The left rail of a robot's roll cage guards cameras that stow up to 402 mm above the floor, and must bear the robot's loaded weight of 506 N if it rolls over. Measured forward from midway between the axles, left from the centre plane and up from the floor, it starts square on a foot plate at (−350, 131, 161) mm that faces back and up at 45°, and ends against a 19 mm aluminium tube that runs fore and aft, at (132, 130, 461) mm. On the way it passes (−378, 208, 419) mm, where a cross tube joins it, and (−128, 208, 419) mm, where a strut supports it; it must stay within the tracks' outer edge at 254 mm, and 50 are needed a year.

One bent tube from end to end avoids welds in the corners, where a roll-over hits first. I use 6061, 19 × 2 mm, bent as T4 and then aged to T6.

The long run lies level, with its underside at 409.5 mm, above the stowed cameras. Its outside is at 217.5 mm, well within the tracks. If the whole 506 N lands midway between the rear bend and the strut, about 283 mm apart, the moment is 35,800 N mm. The section modulus is 412 mm³, so the stress is 87 MPa.

There are three bends, all of 48 mm radius, about two and a half diameters, so one former serves them. The tube leaves the foot square for a short way, which gives an even weld all round. The front end is coped to 19.1 mm to sit on the fore-and-aft tube.

The part in CadQuery (millimetres):

```python
"""Left cage rail."""

import math
import cadquery as cq

HULL_X = 362
PAN_T = 2.5
HULL_SHOULDER = 143
TUBE_D = 19
TUBE_WALL = 2
HOOP_Y = 130
HOOP_Z = 461
SIDE_RAIL_Y, SIDE_RAIL_Z, SIDE_RAIL_BACK, SIDE_RAIL_TURN, SIDE_RAIL_END, SIDE_RAIL_R = 208, 419, -484, 55, 132, 48
REAR_FOOT = (26, 66, 4)
REAR_FOOT_Y = 131


def filleted(points, radius):
    """The wire of an open polyline whose inner corners have this radius."""
    edges = []
    here = points[0]
    for a, b, c in zip(points, points[1:], points[2:]):
        u, v = (a - b).normalized(), (c - b).normalized()
        half = u.getAngle(v) / 2
        start, end = b + u * (radius / math.tan(half)), b + v * (radius / math.tan(half))
        middle = b + (u + v).normalized() * (radius / math.sin(half) - radius)
        edges += [cq.Edge.makeLine(here, start), cq.Edge.makeThreePointArc(start, middle, end)]
        here = end
    return cq.Wire.assembleEdges([*edges, cq.Edge.makeLine(here, points[-1])])


def tube(points, radius, d, wall):
    """A tube bent through these corners."""
    return (
        cq.Workplane(cq.Plane(points[0], normal=points[1] - points[0]))
        .circle(d / 2)
        .circle(d / 2 - wall)
        .sweep(filleted(points, radius))
    )


SLOPE = math.sqrt(0.5)
PAN_X = HULL_X - PAN_T / 2
SHOULDER_WAY = cq.Vector(-SLOPE, 0, SLOPE)


def shoulder(y):
    """A point on the outside of the hull's upper rear slope."""
    return cq.Vector(-PAN_X, y, HULL_SHOULDER) + cq.Vector(SLOPE, 0, SLOPE) * 20 + SHOULDER_WAY * (PAN_T / 2)


NOTCH_D, NOTCH_SHORT = TUBE_D + 0.1, 3


def short_of(end, toward):
    return end + (toward - end).normalized() * NOTCH_SHORT


def make_left_cage_rail():
    foot = shoulder(REAR_FOOT_Y) + SHOULDER_WAY * REAR_FOOT[2]
    back = cq.Vector(SIDE_RAIL_BACK, SIDE_RAIL_Y, SIDE_RAIL_Z)
    turn = cq.Vector(SIDE_RAIL_TURN, SIDE_RAIL_Y, SIDE_RAIL_Z)
    end = cq.Vector(SIDE_RAIL_END, HOOP_Y, HOOP_Z)
    points = [foot, foot + SHOULDER_WAY * 42, back, turn, short_of(end, turn)]
    notch = cq.Workplane("YZ", origin=end.toTuple()).circle(NOTCH_D / 2).extrude(30, both=True)
    return tube(points, SIDE_RAIL_R, TUBE_D, TUBE_WALL).cut(notch)


result = make_left_cage_rail()
```
